In this lift the cylinder's rod stands still and its barrel rises. The foot supports the rod, feeds it with oil and limits the flow if a hose bursts.

Datum: the foot's underside, on a flat steel base.
- Base: a locating ring, 51 mm bore and 10 mm high.
- Hose fitting: taper R1/4 stud, set with thread sealant in a G1/4 port, horizontal, axis 35 mm up.
- Rod: its end face is 70 mm up. It is a 45 mm tube threaded M27 x 2 inside, from 4 to 38 mm deep, behind a recess 28 mm across that opens to 30 mm at the end face.

The thrust is 59 kN at the relief pressure of 190 bar. With the hose gone, about 36 kN on the 63 mm bore must sink at no more than 0.15 m/s. The foot may get wet and salty. 1,200 a year.

Thrust, thread and oil way share one axis, so this is a turned part: C45 bar, 50 mm in diameter, zinc-plated. It stands in the ring with 0.5 mm of play a side.

The rod bears on the foot's shoulder, not on the thread: 59 kN over about 880 mm² is 67 MPa. An M27 x 2 spigot, 32 mm long, holds the two together. Its 24 mm relief, with the rod's recess, makes the groove for an O-ring.

A 10 mm bore runs down to the side port. Between port and bore a 2 mm hole, about 3 mm long, is the orifice. At 115 bar oil leaves it at roughly 115 m/s; 3.1 mm² against a 3,117 mm² piston gives about 0.12 m/s, to be tested. Drilled in the solid foot, it still works when the hose or fitting breaks.

The model, in CadQuery:

```python
"""Rod foot."""

import cadquery as cq

BASE_T = 20
PORT_Z = 55
FOOT_D, FOOT_H, SPIGOT_D, SPIGOT_L, RELIEF_D, RELIEF_W, OIL_WAY = 50, 70, 27, 32, 24, 3.5, 10
G14 = 13.16
PORT_THREAD = 14
PORT_DEEP = 17
ORIFICE = 2  # behind the port; with a burst hose the rated load sinks at 0.12 m/s


def half_section(*steps):
    """The half section of a turned piece, from (diameter, z) points."""
    return cq.Workplane("XZ").polyline([(d / 2, z) for d, z in steps]).close()


def spigot(z, way):
    """The M27 x 2 end that screws into the rod, with thread locker; an O-ring lies in its relief."""
    return [(d, z + way * h) for d, h in ((RELIEF_D, 0), (RELIEF_D, RELIEF_W), (SPIGOT_D, RELIEF_W),
                                          (SPIGOT_D, SPIGOT_L - 1.5), (SPIGOT_D - 3, SPIGOT_L), (OIL_WAY, SPIGOT_L))]


port = PORT_Z - BASE_T
foot = half_section(
    (0, 0), (FOOT_D - 2, 0), (FOOT_D, 1), (FOOT_D, FOOT_H), *spigot(FOOT_H, 1), (OIL_WAY, port - 8), (0, port - 11)
).revolve(360, (0, 0, 0), (0, 1, 0))
for d, deep in ((G14, PORT_THREAD), (11.8, PORT_DEEP), (ORIFICE, FOOT_D / 2)):
    foot = foot.cut(cq.Workplane("YZ", origin=(FOOT_D / 2, 0, port)).circle(d / 2).extrude(deep, both=True))

result = foot
```
